Behind a welding robot's elbow sits a 3.1 kg wire feeder, and something has to carry it and the side of its protective cage. Datum: elbow axis and the arm's mid-plane; x forward, y across, heights from the housing's pads.

- Housing: M6 threads at x −138 and −72, y ±41
- Feeder's foot: M5 screws from above at x −182 and −30, y −27 and 29. The underside is out of reach once fitted; below the front pair the housing has 11 mm pockets, 3.5 deep
- Cage: inner face at y −77; M4 screws from outside at x −195, −140 and −30, height 15
- Two 7.5 mm conduits rise at x −204, y ±12
- Swings with the arm; spatter and dust
- 1,500 a year

One folded sheet does both jobs: the flat carries the feeder, and a lip along one side holds the cage. It is laser cut from 3 mm S235, bent once with an inside radius equal to the thickness, and powder coated.

The lip's outer face lies at y −77, flush with the cage. It is 24 mm high, enough for the M4 holes at 15, and stiffens the rear part that overhangs the pads. Its rear end slopes down.

Nobody can hold a nut below or behind the tray, so both rows of screws enter self-clinching nuts. Their holes are drilled after cutting. The housing's pockets take the nut bodies under the front pair, and the tray lies flat.

A slot 20 mm wide and 88 long lets the conduits up, with room to set them sideways. Four 6.6 mm holes take the M6 screws.

The part in CadQuery (millimetres):

```python
"""Feeder tray."""

import cadquery as cq

CLEAR = {3: 3.4, 4: 4.5, 5: 5.5, 6: 6.6, 8: 9, 10: 11, 12: 13.5, 16: 18}
CLINCH = {4: (5.4, 7.9), 5: (6.4, 8.7)}  # shank and body of a self-clinching nut

TRAY_HOLES = [(x, y) for x in (-138, -72) for y in (-41, 41)]
FEEDER_HOLES = [(x, y) for x in (-182, -30) for y in (-27, 29)]
TRAY_T, TRAY_EDGE, TRAY_LIP = 3.04, -71, 18
TRAY_SIDE = TRAY_EDGE - 2 * TRAY_T
CAGE_SCREWS = [(-195, 15), (-140, 15), (-30, 15)]

lip_root = 2 * TRAY_T
lip_top = lip_root + TRAY_LIP

# Tray and upturned lip, bent to an inside radius of one thickness
tray = (
    cq.Workplane("YZ", origin=(-228, 0, 0))
    .moveTo(55, 0)
    .lineTo(TRAY_EDGE, 0)
    .tangentArcPoint((TRAY_SIDE, lip_root), relative=False)
    .lineTo(TRAY_SIDE, lip_top)
    .lineTo(TRAY_SIDE + TRAY_T, lip_top)
    .lineTo(TRAY_SIDE + TRAY_T, lip_root)
    .tangentArcPoint((TRAY_EDGE, TRAY_T), relative=False)
    .lineTo(55, TRAY_T)
    .close()
    .extrude(218)
)

# Sloping end of the lip
lip_end = (
    cq.Workplane("XZ", origin=(0, TRAY_EDGE, 0))
    .polyline([(-228, lip_root + 3), (-212, lip_top), (-228, lip_top)])
    .close()
    .extrude(10)
)
tray = tray.cut(lip_end)

# Rounded corners
tray = tray.edges("|Z and >Y").fillet(6)
tray = tray.edges("|Y").filter(lambda e: e.Center().z > lip_root).fillet(4)

# Long opening
opening = (
    cq.Workplane("XY")
    .box(20, 88, 3 * TRAY_T)
    .edges("|Z")
    .fillet(9)
    .translate((-204, -4, 0))
)
tray = tray.cut(opening)

# Screw holes and clinch nut holes
result = (
    tray.copyWorkplane(cq.Workplane("XY"))
    .pushPoints(TRAY_HOLES)
    .circle(CLEAR[6] / 2)
    .extrude(TRAY_T, combine="cut")
    .copyWorkplane(cq.Workplane("XY"))
    .pushPoints(FEEDER_HOLES)
    .circle(CLINCH[5][0] / 2)
    .extrude(TRAY_T, combine="cut")
    .copyWorkplane(cq.Workplane("XZ", origin=(0, TRAY_SIDE, 0)))
    .pushPoints(CAGE_SCREWS)
    .circle(CLINCH[4][0] / 2)
    .extrude(-TRAY_T, combine="cut")
)
```
